On top of each rotor of a camera quadcopter, a part is needed to spread the pressure of two M3 screws over the propeller's hub. Taking the hub's upper face and axis as datum, the hub is 20 mm across and 4 mm thick, the 4 mm motor shaft stands 3 mm above it, and the screws sit 12 mm apart across the axis and enter threads in the motor 4 mm below. Peak torque is 0.32 N m at 9,000 rpm, nothing should stand proud to catch a hand or a strap, and 4,000 a year are needed.

At 9,000 rpm the part must be round and concentric, so it is turned from aluminium 6061-T6 bar, and the two screw holes are then drilled in a jig.

It matches the hub at 20 mm, which spreads the clamp over the whole face. A thickness of 3 mm ends level with the shaft. The 4.1 mm bore centres the disc on that shaft.

Countersunk screws keep the top smooth. A 6.8 mm countersink is 1.8 mm deep and leaves 1.2 mm of plain hole below it. Its edge reaches 9.4 mm from the axis, so it still lies inside the 0.3 mm rim chamfer. If friction failed, each screw would carry 0.32 / 0.012 = 27 N in shear, which is little for an M3.

The model, in CadQuery:

```python
"""Clamp disc."""

import cadquery as cq

M3_FIT = 3.2
M4_FIT = 4.1
HUB_SCREW_PITCH = 12
DISC_D, DISC_T, DISC_SINK_D = 20, 3, 6.8
HUB_SCREWS = [(s * HUB_SCREW_PITCH / 2, 0) for s in (1, -1)]

disc = (
    cq.Workplane("XY")
    .circle(DISC_D / 2)
    .extrude(DISC_T)
    .faces(">Z")
    .edges()
    .chamfer(0.3)
    .faces(">Z")
    .workplane()
    .hole(M4_FIT)
    .pushPoints(HUB_SCREWS)
    .cskHole(M3_FIT, DISC_SINK_D, 90)
)

result = disc
```
